In the wheel gearbox of a small cleaning robot, this part passes the drive from the second shaft to the wheel's own gear.

Distances along the shaft are from the inside of the gearbox lid; the opposite wall is at 9 mm.
- It turns on a fixed 2 mm steel pin.
- Round the pin, the lid has a ring groove from 2.6 to 4.4 mm off the axis, 0.5 mm deep, which clears the mark of this part's gate.
- Driven by a nylon pinion: module 0.6, 12 teeth, profile shift +0.3, shaft 15.6 mm away, teeth from 0.15 to 3.75 mm.
- Drives a glass-filled nylon gear: module 0.7, 36 teeth, shift −0.3, shaft 16.8 mm away, teeth from 3.6 to 8.7 mm.
- All teeth have a 20° pressure angle.
- Reduction from the driving pinion to this part: 3.33:1.
- Torque on this part 0.05 N m running and 0.2 N m at the current limit, both directions, at 270 rpm.
- Greased, closed box.
- Two per robot, so 200,000 a year.

The ratio and the two neighbours set the teeth: 40 at module 0.6 on the driven side and 12 at module 0.7 on the driving side. Both sets are moulded as one piece, so no joint has to carry the torque. Both neighbours are nylon, so I use acetal, which wears well against it. The glass in the wheel's gear is harder on acetal than plain nylon is, so the small teeth depend on the grease.

At the limit the small teeth carry 0.2 N m / 4.2 mm = 48 N. Over the 5.1 mm of shared face, with a form factor near 0.3, that is about 45 MPa, which acetal stands for short peaks. A shift of +0.3 thickens their roots and suits the mate's −0.3. The large teeth see only 17 N, so 3 mm of face is enough.

The large wheel is recessed to a 1.7 mm web, which keeps the sections even and the wheel round as it cools. The bore is 2.15 mm for free running, and a low boss at the lid end takes the rubbing.

The model, in CadQuery:

```python
"""Wheel gear third. z = 0 is the large wheel's face, 0.35 mm from the inside of the lid, and z points away from the lid."""

import math
import cadquery as cq

GEAR_FACE = 3
WHEEL_TRAIN = [(0.7, 36, 12, 162), (0.6, 40, 12, 170), (0.6, 32, 12, 162), (0.5, 23, 10, 210)]
SHIFT = 0.3
BACKLASH = 0.14
GEAR_BORE = 2.15
GATE_R = 3.5


def turned(profile):
    """A profile of (radius, z) points, revolved about the z axis."""
    return cq.Workplane("XZ").polyline(profile).close().revolve(360, (0, 0, 0), (0, 1, 0))


def bore(d, mouth, floor, lead=0.3):
    """A hole with a lead-in chamfer at its mouth."""
    return turned([(0, mouth), (d / 2 + lead, mouth), (d / 2, mouth + math.copysign(lead, floor - mouth)), (d / 2, floor), (0, floor)])


def tan(degrees):
    return math.tan(math.radians(degrees))


def polar(r, degrees):
    return r * math.cos(math.radians(degrees)), r * math.sin(math.radians(degrees))


def teeth(module, count, shift=0.0, z=0):
    """Involute teeth of 20 degrees, the first on +x; each flank is an arc from the root circle through two points of the involute."""
    pitch = module * count / 2
    base, tip, root = pitch * math.cos(math.radians(20)), pitch + module * (1 + shift), pitch - module * (1.25 - shift)

    def involute(r):
        a = math.acos(min(base / r, 1))
        return math.tan(a) - a

    def half(r):
        return math.degrees((math.pi / 2 + 2 * shift * tan(20) - BACKLASH / 2) / count + involute(pitch) - involute(r))

    radii, points = (root, (root + tip) / 2 + 0.1 * module, tip), []
    for k in range(count):
        points += [polar(r, 360 * k / count - half(r)) for r in radii] + [polar(r, 360 * k / count + half(r)) for r in radii[::-1]]
    profile = cq.Workplane("XY", origin=(0, 0, z)).moveTo(*points[0]).threePointArc(points[1], points[2])
    for k in range(3, len(points), 3):
        profile = profile.lineTo(*points[k]).threePointArc(points[k + 1], points[k + 2])
    return profile.close()


wheel = WHEEL_TRAIN[1]
pinion = WHEEL_TRAIN[0]
face = GEAR_FACE
length = 8.5

root = wheel[0] * (wheel[1] / 2 - 1.55)
result = (
    teeth(wheel[0], wheel[1], -SHIFT).extrude(face)
    .union(teeth(pinion[0], pinion[2], SHIFT, face).extrude(length - face))
    .union(cq.Workplane("XY", origin=(0, 0, -0.25)).circle(GATE_R + 0.65).extrude(0.25))
    .cut(turned([(GATE_R + 0.8, 0), (root - 1.6, 0), (root - 1.8, face - 1.7), (GATE_R + 1, face - 1.7)]))
    .cut(bore(GEAR_BORE, -0.25, length))
)
```
